Two of these hooks, one above the other, hold an autoclave's door shut; measured from the pivot axis (x right, y rearwards), each turns on a 16 mm pin in a bush of 20 mm outside diameter and reaches forwards through a plate window 22 mm high, from x = -11 to 50 and y = -40 to -25. Locked, it holds a 15.9 mm door pin at (0, -102) with 13.6 kN on it in the pressure test; it must draw that pin in by about 3 mm, and release it when swung back 16 degrees. An 8 mm crank pin circling (-10, 71) at 10 mm radius drives the upper hook only, an 8 mm bolt at (58, 0) blocks that same hook under pressure, and a rod with M8 threads joins both hooks at (24, 32); 1,200 are needed a year.

The door pin pulls beside the shank, so bending sizes the hook. The shank is 26 x 20 mm, its centre 22 mm from the pin: 13,600 x 22 / 2,253 + 13,600 / 520 = 159 MPa, before any allowance for curvature. 42CrMo4 carries that and can be hardened.

The outline is laser-cut from 20 mm plate, which leaves 2 mm of play in the window. Slot and flank are milled, the hook is induction-hardened against the sliding pin, and the seat is ground.

The seat is square to the line through the pivot, so thrust doesn't turn the arm. The ramp before it starts 113.1 mm from the pivot and the seat lies at 110.0 mm, which gives the 3.1 mm draw.

The bolt's hole is 11 mm. Its 1.5 mm of play lets the seat shift 1.5 x 110 / 58 = 2.8 mm, and the flat runs on for 4 mm.

Both arms are alike, so the lower one's slot and bolt hole stay empty.

CAD program (build123d, mm):

```python
"""Lock arm."""

from build123d import *

LUG_T = 20
PIN_D = 16
PIN_PLAY = 0.1
BUSH_D = 20
CATCH, PIVOT = (152, -62), (152, 40)
FLANK = CATCH[1] - PIVOT[1] - PIN_D / 2 + PIN_PLAY / 2
THROW = 10
TAIL = 71
CRANK_D = 8
SLOT_ENDS, TIE, BOLT_AT = (TAIL - THROW, TAIL + THROW + 1), (24, 32), (58, 0)
BOLT_D = 8
X, Y, Z = Vector(1, 0, 0), Vector(0, 1, 0), Vector(0, 0, 1)
CUT = Mode.SUBTRACT


def across(axis, at):
    return Plane.YZ.offset(at) if axis == X else Plane.XZ.offset(-at) if axis == Y else Plane.XY.offset(at)


def outline(points, plane=Plane.XY):
    """A polygon; a third number rounds that corner."""
    with BuildSketch(plane) as s:
        Polygon(*[p[:2] for p in points], align=None)
        for u, v, r in (p for p in points if len(p) > 2 and p[2]):
            fillet(s.vertices().sort_by_distance((u, v, 0))[0], r)
    return s.sketch


def plate(axis, points, span, mode=Mode.ADD):
    extrude(outline(points, across(axis, span[0])), span[1] - span[0], dir=axis, mode=mode)


def hook_flank(stock=0):
    """A ramp draws the catch pin in; the flat behind it lies at dead centre."""
    return [(9, FLANK + stock, 7), (-4, FLANK + stock), (-19, FLANK - 1.5 + stock)]


stock = 0

tip, (bx, by) = SLOT_ENDS[1] + 13, BOLT_AT
with BuildPart() as p:
    plate(Z, [(-19, -14, 20), (9, -45, 20), *hook_flank(stock), (-19, FLANK - 12, 3), (0, FLANK - 21, 20), (35, FLANK - 21, 22), (35, -45), (44, -14, 6),
              (bx + 13, by - 14, 10), (bx + 13, by + 22, 10), (13, 52, 8), (13, tip, 10), (-13, tip, 10), (-19, 10)], (-LUG_T / 2, LUG_T / 2))
    for at, d in ((TIE, 9), (BOLT_AT, BOLT_D + 3)):
        with Locations(at):
            Hole(d / 2)
    Hole((BUSH_D - stock) / 2)
    if not stock:
        with BuildSketch():
            SlotCenterPoint((0, sum(SLOT_ENDS) / 2), (0, SLOT_ENDS[1]), CRANK_D + 0.2)
        extrude(amount=LUG_T, both=True, mode=CUT)

result = p.part
```
